This bar forms the exposed edge of indoor guards and display cases built from a 20 mm framing kit. Measure from the edge where its two flat faces meet at 90 degrees.

- Section within 20 x 20 mm, flush with square neighbours; length 200 mm.
- A slot along each flat face, centred 10 mm from the datum: mouth 6.2 mm, lips 1.5 mm thick, 11 mm flat seat beneath them, floor 5.5 mm deep.
- Each end takes an M6 x 1 thread-forming screw, 10 mm from both flat faces, 12 mm deep, tightened to 6 N m.
- The side opposite the datum is one unbroken curve, radius 10 mm or more.
- A nut bearing on 5.8 mm of bar pulls straight out with 800 N steady, 400 N repeated. Sag at mid-length stays under 0.5 mm at 800 N, ends supported.
- Under 100 g, matt silver, washable with neutral soap.
- 50,000 a year.

Filling the space behind the curve with metal would bring the bar to 118 g, so the section is hollow: two closed chambers under a 1.5 mm curved wall, for 86 g. Aluminium 6063-T6, extruded through a porthole die, gives slots, chambers and screw bore in one pass, and 50,000 bars carry the die easily. Blasting and clear anodising give the matt silver.

The curve is R15. At that radius the inside of the wall comes within 0.1 mm of the 9 mm hub's corner, and R0.5 chamber tips join the two without an extra web. Three 1.5 mm diagonal webs tie the hub to the square corner and the slot sides.

The bore is 5.5 mm for a formed M6 thread, with four diagonal grooves for displaced metal.

The undercut is 12 mm wide, which adds an R0.5 root beside each end of the 11 mm seat. Even so, 800 N on the short nut gives about 221 MPa there against 170 MPa yield. The roots yield locally, and both nut loads need testing.

The part in CadQuery (millimetres):

```python
"""Profile. The bar along x, with the bore on that axis and the slots toward -z and +y."""

from math import sqrt
import cadquery as cq

SIZE = 20
LENGTH = 200
ARC_R = 15  # the rounded side; it runs out into a short flat at each edge
CORNER_R = 1.5
WALL = 1.5  # rounded wall and webs
BLEND_R = 0.4
EDGE_R = 0.2  # die radius on lips and grooves
MOUTH = 6.2
LIP = 1.5
UNDERCUT = 12
NUT_SEAT = 11  # flat under the lips, the width of slot B6
SLOT_DEPTH = 5.5
LIP_STEP = 0.5  # rebate along the outer edge of each lip
ROOT_R = (UNDERCUT - NUT_SEAT) / 2  # at the root of each lip
KNEE_R = 1.5  # where the slot's side turns into the web
BORE_D = 5.5
RELIEF_W = 1.5  # four relief grooves on the diagonals
RELIEF_SPAN = 7
VEE_W = 1.6  # centring groove in each face of the hub
VEE_DEPTH = 0.4
BRIDGE_R = 0.5  # where the hub's corner joins the rounded wall
HALF = SIZE / 2
HUB = HALF - SLOT_DEPTH
WEB_SHIFT = WALL / sqrt(2)  # from a diagonal to the flank of its 45 degree web
FLOOR_END = HUB - WEB_SHIFT
TAIL = UNDERCUT / 2 + WALL  # underside of a chamber's narrow end


def edge_at(y, z):
    """Selects the lengthwise edge at (y, z)."""
    return cq.selectors.NearestToPointSelector((LENGTH / 2, y, z))


def slot_cutter():
    """One T-slot with its centring groove, opening upward."""
    mouth, step = MOUTH / 2, MOUTH / 2 + LIP_STEP
    return (
        cq.Workplane("YZ")
        .polyline(
            [
                (0, HUB - VEE_DEPTH),
                (VEE_W / 2, HUB),
                (FLOOR_END, HUB),
                (UNDERCUT / 2, UNDERCUT / 2 + WEB_SHIFT),
                (UNDERCUT / 2, HALF - LIP),
                (mouth, HALF - LIP),
                (mouth, HALF - LIP_STEP),
                (step, HALF - LIP_STEP),
                (step, HALF),
                (0, HALF),
            ]
        )
        .close()
        .extrude(LENGTH)
        .edges(edge_at(UNDERCUT / 2, HALF - LIP))
        .fillet(ROOT_R)
        .edges(edge_at(UNDERCUT / 2, UNDERCUT / 2 + WEB_SHIFT))
        .fillet(KNEE_R)
        .edges(edge_at(FLOOR_END, HUB))
        .fillet(BLEND_R)
        .edges(
            edge_at(VEE_W / 2, HUB)
            + edge_at(mouth, HALF - LIP)
            + edge_at(mouth, HALF - LIP_STEP)
            + edge_at(step, HALF - LIP_STEP)
        )
        .fillet(EDGE_R)
        .mirror("XZ", union=True)
        .edges(edge_at(0, HUB - VEE_DEPTH))
        .fillet(EDGE_R)
    )


def chamber_cutters():
    """The two chambers under the rounded wall, mirrored about the diagonal."""
    above_hub = (
        cq.Workplane("YZ")
        .polyline(
            [
                (-HALF, HUB),
                (-VEE_W / 2, HUB),
                (0, HUB - VEE_DEPTH),
                (VEE_W / 2, HUB),
                (FLOOR_END, HUB),
                (TAIL - WEB_SHIFT, TAIL),
                (HALF, TAIL),
                (HALF, HALF),
                (-HALF, HALF),
            ]
        )
        .close()
        .extrude(LENGTH)
        .edges("|X")
        .filter(lambda edge: abs(edge.Center().y) < TAIL)
        .fillet(BLEND_R)
    )
    return (
        cq.Workplane("YZ")
        .rect(SIZE - 2 * WALL, SIZE - 2 * WALL)
        .extrude(LENGTH)
        .edges("|X and <Y and >Z")
        .fillet(ARC_R - WALL)
        .intersect(above_hub)
        .edges("|X and <Y")
        .fillet(BRIDGE_R)
        .edges("|X and >Y")
        .fillet(BLEND_R)
        .mirror((0, 1, 1), union=True)
    )


def bore_cutter():
    """The bore with its relief grooves."""
    diagonal = cq.Workplane("YZ").transformed(rotate=(0, 0, 45))
    return (
        diagonal.circle(BORE_D / 2)
        .extrude(LENGTH)
        .union(diagonal.rect(RELIEF_SPAN, RELIEF_W).extrude(LENGTH))
        .union(diagonal.rect(RELIEF_W, RELIEF_SPAN).extrude(LENGTH))
        .edges("|X")
        .fillet(EDGE_R)
    )


slot, chambers = slot_cutter(), chamber_cutters()
profile = (
    cq.Workplane("YZ")
    .rect(SIZE, SIZE)
    .extrude(LENGTH)
    .edges("|X and <Y and >Z")
    .fillet(ARC_R)
    .edges("|X and (>Y or <Z)")
    .fillet(CORNER_R)
)
for angle in (180, 270):
    profile = profile.cut(slot.rotate((0, 0, 0), (1, 0, 0), angle))

# outer edges of the slot mouths
rim = MOUTH / 2 + LIP_STEP
profile = profile.edges(
    edge_at(-rim, -HALF) + edge_at(rim, -HALF) + edge_at(HALF, -rim) + edge_at(HALF, rim)
).fillet(EDGE_R)

result = profile.cut(chambers).cut(bore_cutter())
```
